The underside of a robot arm's base is closed by a round plate, and the joint between them must keep water out.

- The base has a flat-bottomed recess, Ø233 mm and 8 mm deep, round a Ø208 mm opening. The seal lies on the ring of floor between them.
- The plate is steel, Ø232 mm and 2 mm thick.
- Six M4 screws on a Ø220 mm circle, evenly spaced, hold it. Each passes through a metal spacer of Ø6 mm outside and 1 mm high, which sets the gap between plate and floor.
- The arm is rated IP67 and hosed down. The joint is static and rarely opened.
- 1,000 a year.

The spacers fix the closed gap at 1 mm, so the seal only has to be thicker than that and soft enough not to bow a 2 mm plate between screws. I cut it from 1.5 mm closed-cell foam sheet: the screws squeeze it by a third and then stop on metal, however hard they are tightened. Open-cell foam would soak up water.

The ring is Ø232 outside and Ø208 inside, which covers 12 of the 12.5 mm of floor. The six holes are Ø6 to fit round the spacers. On the Ø220 circle each leaves 3 mm of foam on both sides, so the sealing line runs unbroken past every screw. A flat ring with round holes needs only a simple steel-rule die.

CAD program (FreeCAD, mm):

```python
"""Bottom gasket."""

import math
import FreeCAD as App
import Part
from FreeCAD import Vector

FOAM_T = 1.5
GASKET_STOP = (4.2, 6)  # bore and outside of the rings on which the base's plates are drawn tight
BASE = dict(bore=208)
BOTTOM = dict(d=232, pcd=220, screws=6)

gasket = Part.makeCylinder(BOTTOM["d"] / 2, FOAM_T)
cuts = [Part.makeCylinder(BASE["bore"] / 2, FOAM_T + 2, Vector(0, 0, -1))]
for i in range(BOTTOM["screws"]):
    a = 2 * math.pi * i / BOTTOM["screws"]
    r = BOTTOM["pcd"] / 2
    cuts.append(Part.makeCylinder(GASKET_STOP[1] / 2, FOAM_T + 2, Vector(r * math.cos(a), r * math.sin(a), -1)))
gasket = gasket.cut(cuts)

result = gasket
Part.show(result)
```
